A tube tyre on a small farm vehicle is mounted without levers: its wheel comes apart in the middle. This part is the half nearer the vehicle. Datum: the tyre's middle plane on the axle line; z points away from the vehicle.

- Tyre 3.50-6: bead seat 152 mm in diameter, flange 176 mm, with its tyre-side face at z = −36.
- Hub half: flat joint face at z = 6, a centring step of 140 mm diameter beyond it, up to z = 9.2, and four M6 threads on a 114 mm circle. Screws are put in from the vehicle's side.
- Fixed bearing housing inside: 58 mm barrel up to z = −3, and a 96 mm flange up to z = −46.
- Radial load up to 1,250 N; drive torque up to 160 N m passes to the tyre.
- Wet soil and hosing.
- Sixty are needed each year.

The part is a ring, so I turn it from thick 6061-T6 tube and don't cut away a solid core.

An 8 mm web, from z = −2 to 6, takes the four screws through 6.6 mm holes. The bearing barrel ends 1 mm short of this web, and the web's bore is 92 mm, so the two can't touch. Outside the web the ring goes on to z = 9 and fits over the hub half's step with 0.05 mm of radial play. It stops 0.2 mm short of the shoulder there, so the screws close the joint face and nothing else.

The bead seat is carried by a wall 4.5 mm thick, and the flange is 6 mm thick with a rounded outer edge. The flange ends at z = −42, which leaves 4 mm to the housing's flange. The corner on the vehicle's side has a 4 mm radius. The one at z = −36 has 1.5 mm, because the tyre's sidewall bends over it and would chafe on a sharp one. I ask the hub half's designer for the same radius on that flange.

The valve comes out through the other half, so this one needs no opening. It is powder coated after drilling, with the joint face, the bore that fits over the step and the seats of the screw heads masked. A coat is 0.06 to 0.1 mm thick, which is more than the play on the step, and under the screws it would creep and let them slacken. The hub half's step and joint face must stay bare too.

One hazard remains: someone may undo the four screws with air in the tyre. At 2 bar the air pushes on the flange alone with over 1,200 N, and the halves would burst apart. So the web's face on the vehicle's side bears the words "LET AIR OUT FIRST" between two of the screws, in letters 5 mm high, engraved 0.5 mm deep before coating. Hosing can't take them off as it could a label, but they only warn and can't hold the halves together. They lie 40 mm down in the ring and over 4 mm from its wall, so the engraving cutter needs a long shank, no thicker than 6 mm.

The model, in CadQuery:

```python
"""Inner rim."""

import math
import cadquery as cq

CLEAR = {3: 3.4, 4: 4.5, 5: 5.5, 6: 6.6, 8: 9, 10: 10.2}  # holes for screws; tapped holes stand at the thread's size
RIM_R = 88
BEAD_R = 76
RIM_HALF = 36
RIM_FACE = 42
HUB_BACK = 6
RIM_PILOT_R = 70
SPOKES = 4
RIM_SCREW_R = 57
RIM_SCREW_ANGLE = 88


def polar(r, angle):
    return r * math.cos(math.radians(angle)), r * math.sin(math.radians(angle))


def half_section(*corners):
    """Half the section of a turned piece, from (radius, z) corners, or (radius, z, the corner's own radius)."""
    points = [c[:2] for c in corners]
    section = cq.Sketch().polygon(points + points[:1])
    for c in corners:
        if len(c) > 2:
            section = section.reset().vertices(cq.selectors.NearestToPointSelector((*c[:2], 0))).fillet(c[2])
    return section.reset()


RIM_FLANGE = [(RIM_R, RIM_FACE, 4), (RIM_R, RIM_HALF, 1.5), (BEAD_R, RIM_HALF, 1)]  # the tyre's sidewall bends over the second corner


def make_inner_rim():
    web, pilot = HUB_BACK - 8, RIM_PILOT_R + 0.05
    section = half_section((46, HUB_BACK), (pilot, HUB_BACK), (pilot, HUB_BACK + 3), (BEAD_R, HUB_BACK + 3),
                           *[(r, -z, blend) for r, z, blend in RIM_FLANGE[::-1]],
                           (71.5, -RIM_FACE, 5), (71.5, web, 2), (46, web))
    part = cq.Workplane("XZ").placeSketch(section).revolve(360, (0, 0, 0), (0, 1, 0))
    screws = (
        cq.Workplane("XY", origin=(0, 0, HUB_BACK))
        .polarArray(RIM_SCREW_R, RIM_SCREW_ANGLE, 360, SPOKES)
        .circle(CLEAR[6] / 2)
        .extrude(-8)
    )
    part = part.cut(screws)

    middle = RIM_SCREW_ANGLE + 180 / SPOKES  # between two screws
    plane = cq.Plane((*polar(53, middle), web), (*polar(1, middle + 90), 0), (0, 0, -1))
    letters = cq.Workplane(plane).text("LET AIR OUT FIRST", 7, -0.5, combine=False, font="Arial", kind="bold")  # its capitals are 5 mm high
    return part.cut(letters)


result = make_inner_rim()
```
